- Carries the temperature of a lithium cell to two thermistors on the circuit board under it.
- The cell's flat underside is 1.2 mm above the board when new. Swelling brings it down by up to 0.4 mm.
- The thermistors are 0.5 mm high and stand side by side at the centre of a 7 mm hole in an insulating sheet 0.5 mm thick.
- The part is fitted to the cell before the cell is lowered onto the board. It must stay there, and must not strain the thermistors' solder joints.
- Cell temperature up to 60 °C.
- One a pack, 20,000 a year.

The gap over the thermistors is 1.2 − 0.5 = 0.7 mm with a new cell and 0.3 mm with a swollen one. The pad has to touch at the first and not push hard at the second, so it must be very soft. I choose a tacky silicone gap filler, which also holds itself to the cell during assembly.

At 1.0 mm thick, the thermistors sink 0.3 mm into it from the start, so contact doesn't depend on the cell swelling.

A plain disc 5 mm across needs no turning into place. It leaves 1 mm all round inside the hole. Squeezed from 1.0 to 0.8 mm against the board, it spreads to about 5 × √(1.0 / 0.8) = 5.6 mm, still free of the hole's edge. It is die cut from sheet.

CAD program (CadQuery, mm):

```python
"""Thermal pad. Sticks under the cell; the board's two thermistors sink into it."""

import cadquery as cq

THERMAL_PAD_D = 5.0
THERMAL_PAD_T = 1.0

pad = cq.Workplane("XY").circle(THERMAL_PAD_D / 2).extrude(THERMAL_PAD_T)

result = pad
```
